This screw locks the height of a plastic cymbal support on its 10 mm steel post. It runs radially through a captive M5 nut whose faces lie 6.5 and 9.2 mm from the post's axis; the support's outer face is at 16 mm. It must press on the post before anything else stops it. A drum key with a 5.5 mm square turns it, at about 1 N m, and vibration must not let the support creep round. It is handled and seen, so it needs a bright plated surface; 6,000 a year.

Length decides whether this screw works. With its tip on the post, 5 mm from the axis, a 14 mm shank puts the head's collar at 19 mm. That is 3 mm clear of the support, so all the force goes into the post.

At 1 N m an M5 thread pushes with 1 / (0.2 x 5 mm) = 1 kN. Friction at the tip and on the far side of the bore resists turning with 0.15 x 1 kN x 10 mm = 1.5 N m.

The head has a 5.5 mm square, 6.5 mm high, above a 10 mm collar. The tip is chamfered by 0.6 mm to start in the nut.

Cold heading from C10C wire forms square and collar in two blows without cutting, and the thread is rolled. The chrome is kept thin so that the thread still fits.

CAD program (OpenSCAD, mm):

```openscad
// Seat screw. Z = 0 is the underside of the collar and +Z points away from the post, whose axis is at Z = -19 when the tip bears on it.

$fn = 96;

KEY_AF = 5.5;
KEY_D = 7;
KEY_H = 6.5;
COLLAR_D = 10;
COLLAR_H = 2;
SHORT_KEY_L = 14;

d = 5;
length = SHORT_KEY_L;
collar = true;

eps = 0.01;

function shank(d, length) =
    [[0, -length], [d / 2 - 0.6, -length], [d / 2, 0.6 - length], [d / 2, 0]];

// Radius and height of a key screw's head before its square is formed.
function key_head(collar) =
    let (
        seat = collar
            ? [[COLLAR_D / 2, 0], [COLLAR_D / 2, COLLAR_H - 0.8], [KEY_D / 2, COLLAR_H]]
            : [[KEY_D / 2, 0.3]],
        top = KEY_H + (collar ? COLLAR_H : 0)
    )
    concat(seat, [[KEY_D / 2, top - 0.8], [KEY_D / 2 - 0.8, top], [0, top]]);

module screw() {
    rotate_extrude()
        polygon(concat(shank(d, length), key_head(collar)));
}

module around_square() {
    translate([0, 0, collar ? COLLAR_H : 0])
        linear_extrude(KEY_H + eps)
            difference() {
                circle(COLLAR_D);
                square(KEY_AF, center = true);
            }
}

difference() {
    screw();
    around_square();
}
```
